- One shaft lifts the three contacts of a circuit breaker together and compresses its opening spring.
- Datum: middle of the shaft; x along it.
- Bearings: plain bushes, 25 mm bore and 12 mm long, in two brackets 12.7 mm thick whose inner faces are at x = ±147 mm. The brackets also hold the shaft endways.
- Levers: pairs of 6.35 mm steel plates, 32.6 mm apart inside, about x = −120.6, −60.3, 0 and 120.6 mm. They are 45 mm long and their hubs 54 mm across; all are welded on.
- Drive: a link pulls at x = 80 mm on a pair of welded arms, 54 mm from the axis.
- Closed load: 2.7 kN at each contact and 1.3 kN at x = −60.3 mm, 420 N·m in all. The link then pulls with 7.8 kN.
- Turns 19° and back, 10,000 times, in a dry tank. The contacts must rise evenly.
- 150 a year.

Stiffness matters most: any twist between the link and the far contact is lost from that contact's lift.

- The body is 38.1 mm bar. Left of the link it carries 6.7 kN × 45 mm = 302 N·m, a shear stress of 28 MPa. It twists by 0.0026 rad as far as the last contact, or 0.12 mm at the lever.
- The link alone bends it with 7.8 kN × 73 × 233/307 = 430 N·m, about 80 MPa. S355 bears this easily and welds well.
- The lever hubs keep almost 8 mm of steel round the bar.
- The ends are turned down to 24.95 mm journals, 13 mm long, to run in the 25 mm bushes. They are finish-turned after the levers are welded on, because weld heat bends the shaft.
- The shoulders are 293.4 mm apart. That leaves 0.3 mm at each bracket, so the shaft is held endways but does not bind.
- 1 mm chamfers lead the journals into the bushes.

The part in CadQuery (millimetres):

```python
"""Jack shaft. Built along Z, which is the brief's x; the origin is its middle."""

import cadquery as cq

T13 = 12.7
BAR38 = 38.1
PLAY = 0.05  # off a shaft that runs in a bush
JACK_JOURNAL = 25
BRACKET_X = 147

end, shoulder = BRACKET_X + T13, BRACKET_X - 0.3

result = (
    cq.Workplane("XY", origin=(0, 0, -shoulder))
    .circle(BAR38 / 2)
    .extrude(2 * shoulder)
    .union(cq.Workplane("XY").circle((JACK_JOURNAL - PLAY) / 2).extrude(end, both=True))
    .faces("<Z or >Z")
    .edges()
    .chamfer(1)
)
```
